- Joins two folding propeller blades to a motor's rotating bell.
- Datum: the bell's top face, on the rotor's axis, z up.
- Bell: a 44 mm boss with four M4 threads at (±9, ±12). A 19 mm shaft head stands 2.5 mm proud in the middle.
- Blades: pivots at x = ±38. Each root is 12 mm thick with a 15 mm eye radius, between two 1 mm washers, with 0.7 mm for a spring washer.
- Blade bolts: 8 mm shoulder, M6 × 7 thread, from above. A 4 mm top plate steadies their upper ends.
- Each blade folds at least 108° either way, to a stop.
- Load: 4.4 kN of pull per blade at 4,000 rpm, 2.3 kN of it on this part; 165 N thrust; 6.6 N m.
- The finished propeller must be trimmed to 10 g mm.
- 2,000 a year.

The blade pull sets this part, so it is milled from solid 6061, with its pivot holes, screw holes and bore made from above in one set-up.

The base is 9 mm thick. At each pivot an 8 mm seat, 3 mm deep, takes the bolt's shoulder, and the M6 thread lies below it. The seat carries the side load, so the thread does not: 2,300 / (8 × 3) = 96 MPa.

A round 42 mm boss stands 14.7 mm above the base, which is the root, both washers and the spring gap. The top plate screws down on it without pinching the blades. The boss is also the folding stop: the blade's neck meets it at about 109°.

A 19 mm bore centres the part on the shaft's head, and on the balancer's mandrel. Four M5 holes in the underside take set screws for trimming, and the bell shuts them in.

The model, in build123d:

```python
"""Propeller holder. The round boss stops the folded blades, and the top plate is screwed down on it. The bell shuts the trim screws in. The bell's top face, the brief's datum, lies at z = 73 here."""

import math
from collections import namedtuple
from build123d import *

Bore = namedtuple("Bore", "at along d depth thread", defaults=[0])  # thread: the tapped depth
PITCH = {3: 0.5, 4: 0.7, 5: 0.8, 6: 1.0, 10: 1.0}  # M10 is fine
CLEAR = {3: 3.4, 4: 4.5, 5: 5.5}
UP, DOWN = (0, 0, 1), (0, 0, -1)
SIDES = (1, -1)
BELL_BOSS = 73
BOSS_D = 44
SHAFT_HEAD = 19
PIVOT_X = 38
PIVOT_D = 8
ROOT_R = 15
ROOT_T = 12
WASHER_T, SPRING_GAP = 1, 0.7  # a curved spring washer, DIN 137 A, 0.5 thick, in this gap sets the blade's friction
HOLDER_T = 9
STOP_D = 42
HOLDER_SCREWS = (9, 12)
TRIM_HOLES = 4
TRIM_R = 15.5
TRIM_D = 5
TRIM_THREAD = 17
TRIM_DEPTH = 21
BOLT_SEAT = 3
HOLDER_SEAT = BELL_BOSS + HOLDER_T
HOLDER_TOP = HOLDER_SEAT + ROOT_T + 2 * WASHER_T + SPRING_GAP


def sin(degrees):
    return math.sin(math.radians(degrees))


def cos(degrees):
    return math.cos(math.radians(degrees))


def disc(d, at=(0, 0, 0), normal=UP):
    return Face(Wire.make_circle(d / 2, Plane(at, z_dir=normal)))


def rod(at, along, d, length, d_end=None):
    plane = Plane(at, z_dir=along)
    return Solid.make_cone(d / 2, d_end / 2, length, plane) if d_end else Solid.make_cylinder(d / 2, length, plane)


def bored(holes):
    """What drills and taps take out."""
    cuts = [rod(h.at, h.along, h.d - PITCH[h.d] if h.thread else h.d, h.depth) for h in holes if h.thread < h.depth]
    return cuts + [rod(h.at, h.along, h.d, h.thread) for h in holes if h.thread]


def round_about(count, radius, start=0):
    return [(radius * cos(start + k * 360 / count), radius * sin(start + k * 360 / count)) for k in range(count)]


def four(u, v):
    return [(u, v), (-u, v), (-u, -v), (u, -v)]


HOLDER_HOLES = [Bore((side * PIVOT_X, 0, HOLDER_SEAT), DOWN, 6, HOLDER_T, HOLDER_T) for side in SIDES]
HOLDER_HOLES += [Bore((x, y, HOLDER_TOP), DOWN, CLEAR[4], HOLDER_TOP - BELL_BOSS) for x, y in four(*HOLDER_SCREWS)]
HOLDER_SEATS = [Bore(hole.at, DOWN, PIVOT_D, BOLT_SEAT) for hole in HOLDER_HOLES[:2]]
HOLDER_PILOT = Bore((0, 0, HOLDER_TOP), DOWN, SHAFT_HEAD, HOLDER_TOP - BELL_BOSS)
HOLDER_TRIMS = [Bore((x, y, BELL_BOSS), UP, TRIM_D, TRIM_DEPTH, TRIM_THREAD) for x, y in round_about(TRIM_HOLES, TRIM_R)]


def holder_outline():
    with BuildSketch() as sketch:
        SlotCenterToCenter(2 * PIVOT_X, 2 * ROOT_R + 1)
        Circle(BOSS_D / 2)
        fillet([v for v in sketch.vertices() if abs(v.X) < BOSS_D / 2 and abs(v.Y) > 1], 8)
    return sketch.face()


with BuildPart() as part:
    extrude(Plane.XY.offset(BELL_BOSS) * holder_outline(), HOLDER_T, dir=UP)
    extrude(disc(STOP_D, (0, 0, HOLDER_SEAT)), HOLDER_TOP - HOLDER_SEAT)
    add(bored([*HOLDER_HOLES, *HOLDER_SEATS, *HOLDER_TRIMS, HOLDER_PILOT]), mode=Mode.SUBTRACT)

result = part.part
```
